The foot of a hanging wardrobe door needs guiding: two of these per wardrobe, 40,000 a year. Datum: the door's lower rear edge, y rearward, z up.

The guide is held on the door's back by two Euro screws (6.3 mm, heads 11) at z 40 and 72. It reaches under a second door to a groove in a fixed rail, centred at y 67.5, 7 wide, open downward at z -10. The second door's own guide passes overhead, with its lowest face at z -17. The floor is at z -55.

The tip points up and ends at z 0. A plastic cap, 38 long and 6 wide, slips over it and rises 2 above it; the cap's barb, 5 wide, needs an eye from z -4 to -7. The door's height is set by ±2 mm, and the guide must be able to keep its own. With its screws slack, it must drop clear of the groove.

A pull on the door puts 110 N across the tip.

The path is given by what it must go round: down the door's back, under the other door's guide, and up into the groove. A strip bent twice does it. Its crosspiece has its upper face at z -20.5, which leaves 3.5 mm under the other guide and 32 mm over the floor.

It is 2.5 mm S235, 32 mm wide, blanked and bent in a die and blackened. The thickness leaves the 6 mm cap walls of about 1.6 mm.

The cap's top is 12 mm above the groove's mouth, so the guide has to drop more than that. The screw slots allow 13 mm, and 2 mm each way for the height setting. The eye is 9 × 3 mm.

The pull peels the leg off the door, and the lower screw's slot is the weakest section, 25.5 mm wide: 110 N × 47 mm / 26.6 mm³ = 194 MPa, below the steel's 235.

The model, in OpenSCAD:

```openscad
// Outer guide.

$fn = 96;

PITCH = 32;
EURO_SLOT = 6.5;
DOOR_Y = [-8, -47];
ADJUST = 2;
LOWER_WALL = 2;
LOWER_FRONT = 6;
SLOT_W = 7;
SLOT_Y = [for (i = [0, 1]) LOWER_FRONT + LOWER_WALL + SLOT_W / 2 + i * (SLOT_W + LOWER_WALL)];
GUIDE_W = 32;
GUIDE_T = 2.5;
GUIDE_CORNER = 2;
GUIDE_DROP = [17, 23];  // under the door's edge
GUIDE_LEG = 96;
GUIDE_SCREW_Z = [40, 40 + PITCH];
GUIDE_RELEASE = 13;  // with its screws slack, a guide drops this far in its slots and is clear of the rail
EYE_W = 9;
EYE_H = 3;
EYE_Z = -5.5;

k = 1;
eps = 0.01;

// From the end of the door leg to the tip in the slot; the origin is on the door's lower rear edge.
base = -GUIDE_DROP[k];
tip = SLOT_Y[k] - DOOR_Y[k];

// A filled U up to z = top, its lower corners rounded by r about the centres of the bends.
module channel(r, top) {
    y0 = 2 * GUIDE_T;
    y1 = tip + GUIDE_T / 2 - 2 * GUIDE_T;
    z = base + 2 * GUIDE_T;
    hull() {
        for (y = [y0, y1])
            translate([y, z]) circle(r);
        translate([y0 - r, z]) square([y1 - y0 + 2 * r, top - z]);
    }
}

// the bends: inner radius GUIDE_T, outer radius 2 * GUIDE_T
module profile() {
    difference() {
        channel(2 * GUIDE_T, 0);
        channel(GUIDE_T, eps);
    }
    translate([0, base + 2 * GUIDE_T])
        square([GUIDE_T, GUIDE_LEG - base - 2 * GUIDE_T]);
}

// Cuts both corners of an end at height z, on a leg centred on y.
module clip_corners(y, z) {
    for (side = [0, 1])
        mirror([side, 0, 0])
            translate([GUIDE_W / 2, y, z])
                rotate([90, 0, 0])
                    linear_extrude(GUIDE_T + 2 * eps, center = true)
                        polygon([
                            [-GUIDE_CORNER - eps, eps],
                            [eps, -GUIDE_CORNER - eps],
                            [eps, eps]
                        ]);
}

module strap() {
    difference() {
        rotate([90, 0, 90])
            linear_extrude(GUIDE_W, center = true)
                profile();

        // clipped corners at both ends
        clip_corners(GUIDE_T / 2, GUIDE_LEG);
        clip_corners(tip, 0);
    }
}

module slots() {
    for (z = GUIDE_SCREW_Z)
        hull()
            for (end = [-1, 1])
                translate([0, -eps, z + GUIDE_RELEASE / 2 + end * (ADJUST + GUIDE_RELEASE / 2)])
                    rotate([-90, 0, 0])
                        cylinder(d = EURO_SLOT, h = GUIDE_T + 2 * eps);
}

module eye() {
    translate([0, tip, EYE_Z])
        rotate([90, 0, 0])
            linear_extrude(2 * GUIDE_T, center = true)
                offset(r = GUIDE_T / 2)
                    square([EYE_W - GUIDE_T, EYE_H - GUIDE_T], center = true);
}

difference() {
    strap();
    slots();
    eye();
}
```
